A 100 W servo motor of 0.6 kg needs a carrier inside a robot's elbow that lets its belt be tightened.

- Datum: motor axis; z points away from the driven pulley, which lies 49 mm below.
- Motor: 40 mm square, pilot Ø30 × 2.5 mm, flange 5 mm thick, four clearance holes for M3 on Ø46 at 45°. Screws enter from the motor's side.
- Housing: two faced posts with M4 threads at y = ±32, z = -8.9, on the side away from the motor. The gap between posts and motor flange is 3 mm.
- Adjustment: about 3 mm in all, along z.
- Belt pull: 63 N at the motor's peak torque of 0.96 N m.
- Closed, dry room; 3,000 needed a year.

The loads are small and everything lies in one plane, so a laser-cut plate of 3 mm S235 does the job, tapped in a jig and zinc plated. It fills the gap between posts and motor. An M3 × 8 screw passes the 5 mm flange and uses the full 3 mm of thread, six pitches.

The motor's pilot sits in a Ø30.3 hole. Two ears of 7 mm radius reach the posts, with slots 4.5 mm wide and 3 mm of travel along z. The motor therefore moves straight away from the driven pulley. Two screws are enough: the belt's tight side pulls 15 mm off the middle, so the nearer screw takes 63 × 47/64 = 46 N, and 46/0.15 asks about 0.3 kN of clamping from it, which an M4 gives with ease.

The rest of the outline follows the four M3 holes at 4 mm radius. That keeps the plate to about 78 × 41 mm.

The model, in OpenSCAD:

```openscad
// Axis 4 motor plate.
//
// It lies on z = 0 with the posts' side down. Its x is the brief's y, and its y is the brief's z, counted from 90.9 mm below the motor's axis.

$fn = 96;

ELBOW_OFFSET = 42;
CLEARANCE = 4.5;  // of the plate's M4 screws
SIDES = [-1, 1];

// AC servo motor
MOTOR_PILOT = 30;
MOTOR_CIRCLE = 46;
MOTOR_SCREW = 3;

// HTD belt
BELT_PITCH = 3;
BELT_TEETH = 73;
DRIVEN = 48;  // teeth of the reducer's pulley
DRIVING = 32;  // and of the motor's

function polar(radius, angle, centre = [0, 0]) = centre + radius * [cos(angle), sin(angle)];

function bolt_circle(diameter, count, start = 0, centre = [0, 0]) =
    [for (k = [0 : count - 1]) polar(diameter / 2, start + 360 * k / count, centre)];

function pulley_radius(teeth) = teeth * BELT_PITCH / (2 * PI);

free = BELT_PITCH * (BELT_TEETH - (DRIVEN + DRIVING) / 2);
span = (free + sqrt(pow(free, 2) - 8 * pow(pulley_radius(DRIVEN - DRIVING), 2))) / 4;

SLOT_TRAVEL = 3;  // of a motor's plate
MOTOR4_AT = [0, ELBOW_OFFSET + span];
MOTOR_PLATE = 3;
MOTOR4_SCREWS = bolt_circle(MOTOR_CIRCLE, 4, 45, MOTOR4_AT);
PLATE4_SCREWS = [for (side = SIDES) [32 * side, 82]];
eps = 0.01;

module holes(spots, diameter) {
    for (at = spots)
        translate([at.x, at.y, -eps])
            cylinder(d = diameter, h = MOTOR_PLATE + 2 * eps);
}

// The motor slides along these to tighten its belt.
module slots(spots, angle) {
    for (at = spots)
        hull()
            holes([for (side = SIDES) polar(side * SLOT_TRAVEL / 2, angle, at)], CLEARANCE);
}

module outline() {
    hull() {
        for (at = MOTOR4_SCREWS)
            translate(at) circle(r = 4);
        for (at = PLATE4_SCREWS)
            translate(at) circle(r = 7);
    }
}

module motor_plate() {
    difference() {
        linear_extrude(height = MOTOR_PLATE) outline();
        holes([MOTOR4_AT], MOTOR_PILOT + 0.3);
        holes(MOTOR4_SCREWS, MOTOR_SCREW);
        slots(PLATE4_SCREWS, 90);
    }
}

motor_plate();
```
